It closes the camera side of a housing that holds a tilt motor and its electronics. Datum: tilt axis, x to the rear, y downward.

- The housing is a drum of 63.5 mm radius joined to a box reaching x = 98 and 111 mm high. Both have 2 mm walls, and the cover fits inside them. The box's rear wall is open over a height of 98 mm.
- It lies on a metal plate whose M3 threads are at (-36.7, 27.7), (-42.3, -18.0), (-5.6, -45.7) and (75, ±36).
- A disc of 82 mm diameter, cut flat 28 mm ahead of the axis, turns 4 mm above that plate. Behind it a stop pin sweeps out to 38 mm radius, through the cover's plane.
- Another cover fills the region below y = 44 and ahead of x = 41.
- The disc is fitted last and may be taken off for service.

Quantity: 150 a year, satin black.

With 4 mm between plate and turning disc, a flat sheet 3 mm thick leaves 1 mm of running gap. It lies on the metal plate and carries no load, so printed PA12, painted, is stiff enough.

The round opening is 79 mm. That clears the stop pin's sweep by 1.5 mm, and the round part of the 82 mm disc still overlaps the edge by 1.5 mm, which hides the gap there. The cover therefore goes on before the disc, and comes off after it.

The outline follows drum and box with 0.25 mm of play inside their walls. At the rear a tongue 97.5 mm high fills the open wall out to x = 98. The lower front is cut straight for the neighbouring cover.

The five screws are countersunk, so nothing stands up toward the cradle. The three near the axis sit at 46 mm radius, and their heads lie just outside the disc.

CAD program (FreeCAD, mm):

```python
"""Side cover. Closes drum and box toward the camera; x to the rear, y downward."""

import FreeCAD as App
import Part
from FreeCAD import Vector
from math import cos, radians, sin

TILT_HEIGHT = 232
ARM_WIDTH = 80
DRUM_R = 63.5
BOX_REACH = 98
BOX_HEIGHT = 111
BOX_CORNER = 4
SEAM_TOP = 188
WALL = 2
PLAY = 0.25
SIDE_COVER = 3
SIDE_OPENING = 79
FEET_SKEW = 7
BOARD_MARGIN = 4
DRIVER_SIZE = (80, 36)
TILT_STACK_X = 75
BOX_WINDOW = 98
TILT_PLATE_R = 51
CLEAR = {2: 2.4, 3: 3.4, 4: 4.5, 6: 6.6}
SINK = {3: 6.8, 4: 9.1}
DRIVE_CLOCK = 90 - FEET_SKEW


def polar(r, angle):
    return r * cos(radians(angle)), r * sin(radians(angle))


def sunk_hole(d, depth):
    r, sink_r = CLEAR[d] / 2, SINK[d] / 2
    hole = Part.makeCylinder(r, depth, Vector(0, 0, -depth))
    sink = Part.makeCone(r, sink_r, sink_r - r, Vector(0, 0, r - sink_r))
    return hole.fuse(sink)


SIDE_SCREWS = [polar(TILT_PLATE_R - 5, DRIVE_CLOCK + a) for a in (60, 120, 180)] + [(TILT_STACK_X, s * (DRIVER_SIZE[0] / 2 - BOARD_MARGIN)) for s in (1, -1)]

inset = WALL + PLAY
drum = Part.makeCylinder(DRUM_R - inset, SIDE_COVER)

box_height = BOX_HEIGHT - 2 * inset
box = Part.makeBox(BOX_REACH - inset, box_height, SIDE_COVER, Vector(0, -box_height / 2, 0))
box = box.makeFillet(BOX_CORNER - WALL, [e for e in box.Edges if e.BoundBox.ZLength > SIDE_COVER / 2])

window_height = BOX_WINDOW - 2 * PLAY
window = Part.makeBox(BOX_REACH, window_height, SIDE_COVER, Vector(0, -window_height / 2, 0))

arm = Part.makeBox(
    2 * DRUM_R, DRUM_R, SIDE_COVER,
    Vector(ARM_WIDTH / 2 + 1 + PLAY - 2 * DRUM_R, TILT_HEIGHT - SEAM_TOP - PLAY, 0),
)
opening = Part.makeCylinder(SIDE_OPENING / 2, SIDE_COVER)

cover = drum.multiFuse([box, window]).removeSplitter()
cover = cover.cut(arm).cut(opening)
for x, y in SIDE_SCREWS:
    cover = cover.cut(sunk_hole(3, SIDE_COVER).translated(Vector(x, y, SIDE_COVER)))

result = cover.removeSplitter()
Part.show(result)
```
